First gear on the motors of a battery toy; 300,000 a year.
- Shaft: 2 mm, knurled, 8600 rpm free, 1.5 mN m at stall.
- Mating gear: PA6, 27 teeth, module 0.5, 20° pressure angle, profile shift -0.3, 1.5 mm wide. Centre distance 9.25 mm. The reduction wanted is 2.7.
- Along the shaft, from the motor's nose: a wall stands at 4.5 mm. The mating gear lies between 2.1 and 3.6 mm in one gearbox, and between 1.5 and 3.0 mm in another.
- It must hold on the shaft for the toy's life with no added part.
- Noise matters. Greased, indoors.

27 / 2.7 gives ten teeth. So few teeth are undercut at the root in the standard form, so I shift the profile by +0.3. That balances the mating gear's -0.3 and keeps the centre distance. The root circle grows to 4.05 mm, which leaves 1 mm of plastic round the shaft. The teeth are thinned for backlash, so the pair does not bind.

The bore is 1.95 mm and is pressed on the 2 mm knurl. At stall the teeth see only 1.5 / 2.5 = 0.6 N, so the press fit has an easy task.

The gear is 4 mm long. That fits the 4.5 mm space and covers the mating gear in both gearboxes, so one piece serves all three motors. It also gives the press fit length.

Acetal runs quietly against PA6 and moulds small teeth accurately. It is a plain cylinder of teeth, with nothing to hinder the mould.

The part in CadQuery (millimetres):

```python
"""Pinion."""

import math
import cadquery as cq


def polar(centre, radius, angle):
    return centre[0] + radius * math.cos(math.radians(angle)), centre[1] + radius * math.sin(math.radians(angle))


PRESS_BORE = 1.95
MODULE, PRESSURE_ANGLE, SHIFT, BACKLASH = 0.5, 20, 0.3, 0.1
PINION_TEETH = 10
MOTOR_PINION_FACE = 4


def gear_outline(teeth, shift):
    """Involute teeth, the first on +x."""
    pitch = MODULE * teeth / 2
    base, tip, root = pitch * math.cos(math.radians(PRESSURE_ANGLE)), pitch + MODULE * (1 + shift - 0.1 * (shift > 0)), pitch - MODULE * (1.25 - shift)
    involute = lambda r: math.tan(a := math.acos(min(base / r, 1))) - a
    thickness = MODULE * (math.pi / 2 + 2 * shift * math.tan(math.radians(PRESSURE_ANGLE))) - BACKLASH / 2
    flank = lambda r, k, way: polar((0, 0), r, 360 * k / teeth + way * math.degrees(thickness / 2 / pitch + involute(pitch) - involute(r)))
    start = max(base, root + 0.1)
    outline = cq.Workplane("XY").moveTo(*flank(root, 0, -1))
    for k in range(teeth):
        rise, fall = ([flank(r, k, way) for r in (start, (start + tip) / 2, tip)] for way in (-1, 1))
        outline = (
            outline.lineTo(*rise[0])
            .threePointArc(rise[1], rise[2])
            .lineTo(*fall[2])
            .threePointArc(fall[1], fall[0])
            .lineTo(*flank(root, k, 1))
        )
        if k < teeth - 1:
            outline = outline.lineTo(*flank(root, k + 1, -1))
    return outline.close()


teeth = PINION_TEETH
shift = SHIFT
face = MOTOR_PINION_FACE

result = gear_outline(teeth, shift).moveTo(0, 0).circle(PRESS_BORE / 2).extrude(face)
```
